- Carries one battery pack flat under the hub of a parcel drone. The pack is 46 x 250 x 22 mm and weighs 0.52 kg.
- Datum: the pack's centre, x across it, y along it.
- Hangs from four M3 tapped posts, 5.5 mm across flats, at (1.5, ±64.9) and (17.0, ±38.1). They hold it 10 mm below the hub.
- Two 20 mm wide straps, centred at y = ±20, pass round pack and part together, through that 10 mm gap.
- A soft pad lies between part and pack.
- A frame tube runs 3.5 mm beyond the pack's side at negative x.
- Worst load: a 3 g landing, 15 N through the straps.
- Outdoors, dry, with rotor vibration.
- 20 a year.

The straps decide the width: at 46 mm the tray is as wide as the pack, so they lie flat round both, and it stays clear of the frame tube. The length of 148 mm leaves 7.5 mm of material beyond the end holes.

I rout it from 1.5 mm phenolic laminate, which is light and needs no tooling for 20 a year. A slot of 110 x 23 mm takes weight out of the middle and leaves two strips 11.5 mm wide. In a 3 g landing each strip takes about 3.8 N from a strap, 45 mm from the end post: 3.8 x 45 / (11.5 x 1.5² / 6) = 40 MPa. That is acceptable for this laminate.

The four holes are 3.2 mm for M3 screws from below. The corners have a 4 mm radius, so that they don't cut into the pack's wrapping.

The part in build123d (millimetres):

```python
"""Battery tray."""

import math
from build123d import *

M3_CLEAR = 3.2
ARMS = [30 + 60 * k for k in range(6)]
CLAMP_BOLTS = 31
OUTER_CLAMP = 103
PANEL_T = 1.5
PACK_X = 80
PACK_W = 46
TRAY_L = 148


def polar(r, angle):
    return r * math.cos(math.radians(angle)), r * math.sin(math.radians(angle))


def turned(x, y, angle):
    c, s = polar(1, angle)
    return x * c - y * s, x * s + y * c


TRAY_HOLES = [(x - PACK_X, s * y) for x, y in (turned(OUTER_CLAMP, b * CLAMP_BOLTS / 2, ARMS[0]) for b in (1, -1)) for s in (1, -1)]

with BuildPart() as tray:
    with BuildSketch():
        RectangleRounded(PACK_W, TRAY_L, 4)
        SlotOverall(110, 23, rotation=90, mode=Mode.SUBTRACT)
    extrude(amount=PANEL_T)
    with Locations(*TRAY_HOLES):
        Hole(M3_CLEAR / 2)

result = tray.part
```
